Over the upright motor of a linear slide goes a removable hood, which service staff take off to reach the plugs inside. Its rim stands on a square aluminium tube, and that joint is the datum: 64 mm outside, 1.5 mm wall, 5 mm corner radii. Inside the tube, on both y sides, is a catch pocket 0.7 mm deep and 11 mm wide, centred in x, from 3.8 to 6.8 mm below the joint.

The hood has to clear a motor 56.4 mm square up to 8 mm above the joint, a brake 43 mm in x by 56.4 mm in y up to 46 mm, cables out to x = 29.8 mm up to 13 mm and further in above that, and an encoder ending 60 mm up. On the +x side a rubber cable grommet stands 0.5 mm above the tube's rim and must be held down. Height above the joint may reach 90 mm. It should come off without tools, in a dusty workshop. Volume is 3,000 a year.

Taking the hood off without tools means snaps, and snaps want a tough plastic, so it is moulded in PC-ABS. Walls are 2 mm on the cable side and the one opposite, to leave room for the cables, and 3 mm on the snap sides. They lean 0.5° to leave the mould. The hood is 78 mm high and clears the encoder by 15.5 mm.

Each snap is a tongue that reaches 7 mm into the tube, with a barb that hooks 0.55 mm behind the catch's edge. The barb is undercut, so the mould needs a slide on each snap side. Two slits, 27 mm apart and 17 mm high, free the wall above the tongue so that it can bend. Over the 21 mm from slit end to barb the wall's strain is 1.5 x 3 x 0.55 / 21² = 0.6%. Below the rim the tongue is only 1.25 mm thick and 20 mm wide, against the wall's 3 mm and 26 mm. At the rim, 4 mm above the barb, it strains up to 4/21 x (26 x 3²) / (20 x 1.25²) = 1.4 times as much, or 0.8%. PC-ABS takes both repeatedly.

Left open, the four slits, 1 to 1.4 mm wide and 17 mm high, would let the workshop's dust in to the plugs and the encoder. Each is covered on the outside with a strip of soft polyurethane film tape, 8 mm wide and 20 mm long from the rim up, which gives as the wall bends. It ends at the rim, so it stays on the hood when that comes off. Soft vinyl tape would give too, but its plasticiser can craze PC-ABS where the wall strains. A strip on the inside would leave the slit's foot open into the tube.

Four short lips beside the slits centre the hood in the tube, with 0.25 mm of play to each side in y and, at the tube's corners, 0.4 mm in x. The rim presses on the grommet and holds it down. The mould's gate sits in a dimple in the roof, where its stub ends level with the surface.

The part in build123d (millimetres):

```python
"""Motor cover."""

from build123d import *

WIDTH = 64
HALF = WIDTH / 2
SEAM_Z, COVER_TOP, COVER_R = 76, 154, 5
COVER_DRAFT = 0.5
COVER_L = COVER_TOP - SEAM_Z
SLIT_PITCH, SLIT_W, SLIT_H, DIMPLE_D, DIMPLE_DEEP, GATE_D = 27, 1, 17, 6, 0.6, 3
LOCK_WALL = 1.5
COVER_END_WALL, COVER_SIDE_WALL, COVER_ROOF = 2, 3, 2.5
LIP_PLAY, LIP_L, LIP_X, TONGUE_W, TONGUE_L = 0.25, 3, 18, 20, 7
BARB_W = 10
BARB = 0.8
BARB_Z = 4


def outline(corners):
    """A polygon through (u, v) or (u, v, corner radius)."""
    points = [c[:2] for c in corners]
    if sum(a[0] * b[1] - a[1] * b[0] for a, b in zip(points, points[1:] + points[:1])) < 0:
        points.reverse()
    with BuildSketch() as sketch:
        Polygon(*points, align=None)
        for u, v, radius in (c for c in corners if len(c) == 3):
            fillet(sketch.vertices().sort_by_distance((u, v, 0))[0], radius)
    return sketch.sketch


def symmetric(half):
    """An outline from its right half."""
    return outline(half + [(-c[0], *c[1:]) for c in reversed(half)])


def motor_cover_skin():
    with BuildPart() as skin:
        with BuildSketch():
            RectangleRounded(WIDTH, WIDTH, COVER_R + 0.5)
        extrude(amount=COVER_L, taper=COVER_DRAFT)
        fillet(skin.edges().group_by(Axis.Z)[-1], COVER_R - 0.5)
        with BuildSketch(Plane.XY.offset(COVER_L)):  # dimple round the gate
            Circle(DIMPLE_D / 2)
            Circle(GATE_D / 2, mode=Mode.SUBTRACT)
        extrude(amount=-DIMPLE_DEEP, mode=Mode.SUBTRACT)
    return skin.part


inner, fit = HALF - COVER_SIDE_WALL, HALF - LOCK_WALL - LIP_PLAY
slit = symmetric([(SLIT_W / 2 + 0.2, 0), (SLIT_W / 2, SLIT_H, 0.4)])
barb = outline([(fit, -BARB_Z), (fit + BARB, -BARB_Z), (fit + BARB, -BARB_Z - 0.5), (fit, 0.5 - TONGUE_L)])
with BuildPart() as tongues:
    with BuildSketch():
        with Locations((0, fit)):
            Rectangle(TONGUE_W, fit - inner, align=(Align.CENTER, Align.MAX))
    with BuildSketch(Plane.XY.offset(-TONGUE_L)):
        with Locations((0, fit)):
            Rectangle(TONGUE_W - 1, fit - inner - 0.08, align=(Align.CENTER, Align.MAX))
    loft(ruled=True)
    extrude(Plane.YZ * barb, BARB_W / 2, both=True)
    mirror(about=Plane.XZ)
with BuildPart() as cover:
    add(motor_cover_skin())
    with BuildSketch() as mouth:
        RectangleRounded(WIDTH - 2 * COVER_END_WALL, 2 * inner, COVER_R - COVER_END_WALL)
    extrude(amount=COVER_L - COVER_ROOF, taper=COVER_DRAFT, mode=Mode.SUBTRACT)
    fillet(cover.edges().filter_by_position(Axis.Z, COVER_L - COVER_ROOF - 0.01, COVER_L - COVER_ROOF + 0.01), 2)
    with BuildSketch():  # lips that centre it in the tube
        RectangleRounded(2 * fit, 2 * fit, COVER_R - LOCK_WALL - LIP_PLAY)
        Rectangle(2 * inner, WIDTH, mode=Mode.INTERSECT)
        Rectangle(2 * LIP_X, WIDTH, mode=Mode.SUBTRACT)
        add(mouth.sketch, mode=Mode.SUBTRACT)
    extrude(amount=-LIP_L)
    add(tongues.part)
    for x in (-SLIT_PITCH / 2, SLIT_PITCH / 2):  # slits, covered outside with polyurethane film tape, 8 x 20
        extrude(Pos(x, 0) * (Plane.XZ * slit), WIDTH, both=True, mode=Mode.SUBTRACT)

result = cover.part
```
